Please design the part that spaces and keeps the rollers of a chainsaw's clutch drum bearing. Datum: shaft axis Z, with Z = 0 at mid-width.

- Eight steel rollers, 3.0 mm in diameter and 9.8 mm long with 0.4 mm edge radii, lie parallel to Z on a 13 mm pitch circle, centred on Z = 0. The first is 22.5° from X, the rest 45° apart.
- They run on a 10 mm shaft and in a 16 mm drum bore, which carry all the chain load. Side faces stand at Z = ±6.
- The rollers go in after the part is made. They must then stay in when handled, yet run free.
- The shaft turns at 2,800 rpm in a standing drum, or both turn together at 14,000 rpm.
- -30 to +120 °C, fuel, and grease applied at services, some of which the part should store.
- If you mould it, slides draw along X and Y only, nothing may be strained off the tool, and sizes hold ±0.06 mm.
- Any marking must not rub.

We need 500,000 a year.

The chain load bypasses this part, so it can be light and springy: PA6-GF30, moulded in one shot. Two 0.8 mm rims join eight bars. Each pocket is 3.1 × 10 mm, and its outer lips leave a 2.88 mm mouth, so a roller snaps in by spreading each bar 0.06 mm. The lips are 3 mm long at mid-length, where the bars give most. Inner lips close the bore side.

At nominal size, a 10.15 mm land centres the cage on the shaft just before the lips can touch a running roller. The 15.2 mm outside clears the drum.

The outer lips rise at 20°, so a slide drawn at 22.5° to the pocket clears the one that faces it. Smaller slides then leave the opposite walls sideways. The inner lips they cannot reach are formed by ribs on the core, which leave through notches in the lower rim. The notch corners have 0.6 mm radii, as only 0.93 mm of rim remains.

V grooves in the bars store grease, and two 0.1 mm recesses sink the cavity marks.

The part in FreeCAD (millimetres):

```python
"""Cage."""

from math import radians, tan
import FreeCAD as App
import Part
from FreeCAD import Vector

SHAFT_D = 10
HOUSING_D = 16
PITCH_R = (HOUSING_D + SHAFT_D) / 4
ROLLERS = 8
ROLLER_D = (HOUSING_D - SHAFT_D) / 2
ROLLER_L = 9.8
SPACING = 360 / ROLLERS
CAGE_D = 15.2
BORE_D = SHAFT_D + 0.15
WIDTH = 11.6
RIM_CHAMFER = 0.15
LAND_L = 5  # in the middle of the bore
DRAFT = 0.5  # in the bore beyond the land, and in the notches
POCKET_L = ROLLER_L + 0.2
POCKET_W = ROLLER_D + 0.1
CORNER_R = 0.2
INNER_LIP_AT, INNER_LIP_SLOPE = 0.5, 30  # its foot, inward of the roller's axis
OUTER_LIP_AT, OUTER_LIP_SLOPE = 0.7, 20  # its tip, which catches a loose roller after 0.28
MOUTH_W = ROLLER_D - 0.12  # between the outer lips, which a roller snaps through
LEAD_IN = 35  # from the tip back to the bar's straight edge
OUTER_LIP_L = 3  # they end short of the stiff rims, so that they can give
NOTCH_OUT, NOTCH_SIDE = 6.4, 2.4  # its corner: from the cage's axis, and from the middle of every second bar
NOTCH_R = 0.6  # in that corner, where the rim is narrowest and stretches as a roller snaps in
GROOVE_W = 1.8
GROOVE_FLANK = 46  # opened out so that two slides can meet in it
GROOVE_R = 0.2
RECESS_ANGLES = (30, 150)
RECESS_W = 2.6
RECESS_D = 11.7
RECESS_DEPTH = 0.1
GATE_FLAT = 0.2  # on the lower rim at the rear, keeps the gate's stub off the drum

ORIGIN = Vector(0, 0, 0)
AXIS = Vector(0, 0, 1)


def polygon(corners):
    """The flat face between these corners."""
    return Part.Face(Part.makePolygon(corners + corners[:1]))


def around(tool, radius, start=0):
    """One copy of the tool per roller, around the cage's axis."""
    placed = tool.translated(Vector(radius, 0, 0))
    return Part.makeCompound(
        [placed.rotated(ORIGIN, AXIS, start + i * SPACING) for i in range(ROLLERS)]
    )


def ring():
    """The cage before its pockets and grooves."""
    bore, outside, end = BORE_D / 2, CAGE_D / 2, WIDTH / 2
    flare = (end - LAND_L / 2) * tan(radians(DRAFT))
    body = polygon([
        Vector(bore, 0, -LAND_L / 2), Vector(bore + flare, 0, -end), Vector(outside, 0, -end),
        Vector(outside, 0, end), Vector(bore + flare, 0, end), Vector(bore, 0, LAND_L / 2),
    ]).revolve(ORIGIN, AXIS, 360)
    rims = [
        edge for face in body.Faces if isinstance(face.Surface, Part.Plane) for edge in face.Edges
    ]
    # The seam goes where a pocket will be, so that the faces of the bars stay whole
    return body.makeChamfer(RIM_CHAMFER, rims).rotated(ORIGIN, AXIS, -SPACING / 2)


def pocket_section(z, grow=0):
    """Corners of the guide faces and inner lips, about the roller's axis: +x is outward."""
    side, reach = POCKET_W / 2 + grow, ROLLER_D / 2 + 2 * CORNER_R + grow
    lip_at = INNER_LIP_AT + grow * tan(radians(INNER_LIP_SLOPE / 2))
    inner = side - (reach - lip_at) * tan(radians(INNER_LIP_SLOPE))
    return [
        Vector(reach, -side, z), Vector(reach, side, z), Vector(-lip_at, side, z),
        Vector(-reach, inner, z), Vector(-reach, -inner, z), Vector(-lip_at, -side, z),
    ]


def pocket():
    """The room for one roller."""
    side, lip = POCKET_W / 2, (POCKET_W - MOUTH_W) / 2
    room = polygon(pocket_section(-POCKET_L / 2)).extrude(Vector(0, 0, POCKET_L))
    end_edges = [edge for edge in room.Edges if abs(edge.CenterOfMass.z) > POCKET_L / 4]
    room = room.makeFillet(CORNER_R, end_edges)

    # Outer lips
    z = -OUTER_LIP_L / 2
    outer_lip = polygon([
        Vector(OUTER_LIP_AT - lip / tan(radians(OUTER_LIP_SLOPE)), side, z),
        Vector(OUTER_LIP_AT, side - lip, z),
        Vector(OUTER_LIP_AT + lip / tan(radians(LEAD_IN)), side, z),
    ]).extrude(Vector(0, 0, OUTER_LIP_L))
    return room.cut(outer_lip).cut(outer_lip.mirror(ORIGIN, Vector(0, 1, 0)))


def notch_bounds():
    """The cross that the eight notches lie in, from the lower end to the upper rim."""
    arm = Part.makeBox(
        2 * NOTCH_OUT, 2 * NOTCH_SIDE, (POCKET_L + WIDTH) / 2,
        Vector(-NOTCH_OUT, -NOTCH_SIDE, -WIDTH / 2),
    )
    arm = arm.makeFillet(NOTCH_R, [edge for edge in arm.Edges if edge.BoundBox.ZLength > 1])
    return arm.fuse(arm.rotated(ORIGIN, AXIS, 90)).removeSplitter()


def notches():
    """The pockets' section, carried on with draft through the lower rim."""
    top = POCKET_L / 2 - CORNER_R
    lower = pocket_section(top - WIDTH, WIDTH * tan(radians(DRAFT)))
    upper = pocket_section(top)
    faces = [polygon(lower), polygon(upper)]
    for i in range(len(lower)):
        faces.append(polygon([lower[i - 1], lower[i], upper[i], upper[i - 1]]))
    notch = Part.Solid(Part.Shell(faces))
    return around(notch, PITCH_R, SPACING / 2).common(notch_bounds())


def groove():
    """The room of one groove, from rim to rim, with the cage's outside at x = 0."""
    depth = GROOVE_W / 2 / tan(radians(GROOVE_FLANK))
    z = -POCKET_L / 2
    room = polygon([
        Vector(-depth, 0, z), Vector(depth, -GROOVE_W, z), Vector(depth, GROOVE_W, z),
    ]).extrude(Vector(0, 0, POCKET_L))
    return room.makeFillet(
        GROOVE_R, [edge for edge in room.Edges if edge.CenterOfMass.x < depth / 2]
    )


# Pockets with their notches, and a groove in every bar
cage = (
    ring()
    .cut(around(pocket(), PITCH_R, SPACING / 2))
    .cut(notches())
    .cut(around(groove(), CAGE_D / 2))
)

# Recesses
recess_z = WIDTH / 2 - RECESS_DEPTH
recess_disc = Part.makeCylinder(RECESS_D / 2, RECESS_DEPTH, Vector(0, 0, recess_z))
recess_bar = Part.makeBox(
    RECESS_D, RECESS_W, RECESS_DEPTH, Vector(0, -RECESS_W / 2, recess_z)
)
for angle in RECESS_ANGLES:
    cage = cage.cut(recess_disc.common(recess_bar.rotated(ORIGIN, AXIS, angle)))

# Gate flat
gate_flat = Part.makeBox(
    CAGE_D, 2 * GATE_FLAT, WIDTH,
    Vector(-CAGE_D / 2, CAGE_D / 2 - GATE_FLAT, -POCKET_L / 2 - WIDTH),
)
result = cage.cut(gate_flat).removeSplitter()
Part.show(result)
```
